A thruster and its bracket hang below the tip of each arm of a floating robot, and pull the tip down by about 3 N when submerged. This part offsets that pull.

Requirements:
- Net lift of at least 3 N in fresh water.
- It fills the 40 mm space between the arm's underside and the bracket's top. The arm ends in a half circle of 58 mm radius; stay under the arm.
- Three sleeves, 14 mm in diameter, cross the space. From the half circle's centre, with x outward, they stand at (-13, 0), (29, 30) and (29, -30).
- The sleeves carry thrust and clamping; this part carries only its own lift.
- It must lift off the sleeves by hand, to reach the thruster's screws.
- Always under water, salt or chlorinated. Twenty a year.

Three newtons from a 40 mm space calls for most of the area under the tip, so I use the full circle: 116 mm in diameter. Less three holes, it displaces 0.40 litre, or 3.9 N. Foam of about 80 kg/m³ weighs 0.3 N, which leaves about 3.6 N.

Closed-cell foam keeps its lift if the skin is scratched. The disc is routed from slab with its holes in one set-up, then sealed and painted.

The holes are 14.4 mm for the 14 mm sleeves. That play lets the disc slide off by hand, and keeps thrust out of the foam. Their uneven triangle also stops it from turning, so it needs no fixing of its own.

CAD program (build123d, mm):

```python
"""Tip float."""

from build123d import *

UP = (Align.CENTER, Align.CENTER, Align.MIN)
ARM_W = 116
TIP_U = 452
CELL_PITCH = 24
POST_U = 367
EYE_U = POST_U + 3 * CELL_PITCH
TIP_BOLTS = [(481, -30), (481, 30)]
BRACKET_BOLTS = [(EYE_U, 0), *TIP_BOLTS]
SLEEVE_D = 14
FOAM_PLAY = 0.4
TIP_FLOAT_T = 40


def shifted(points, by):
    return [(x + by[0], y + by[1]) for x, y in points]


with BuildPart() as foam:
    Cylinder(ARM_W / 2, TIP_FLOAT_T, align=UP)
    with Locations(shifted(BRACKET_BOLTS, (-TIP_U, 0))):
        Hole((SLEEVE_D + FOAM_PLAY) / 2)

result = foam.part
```
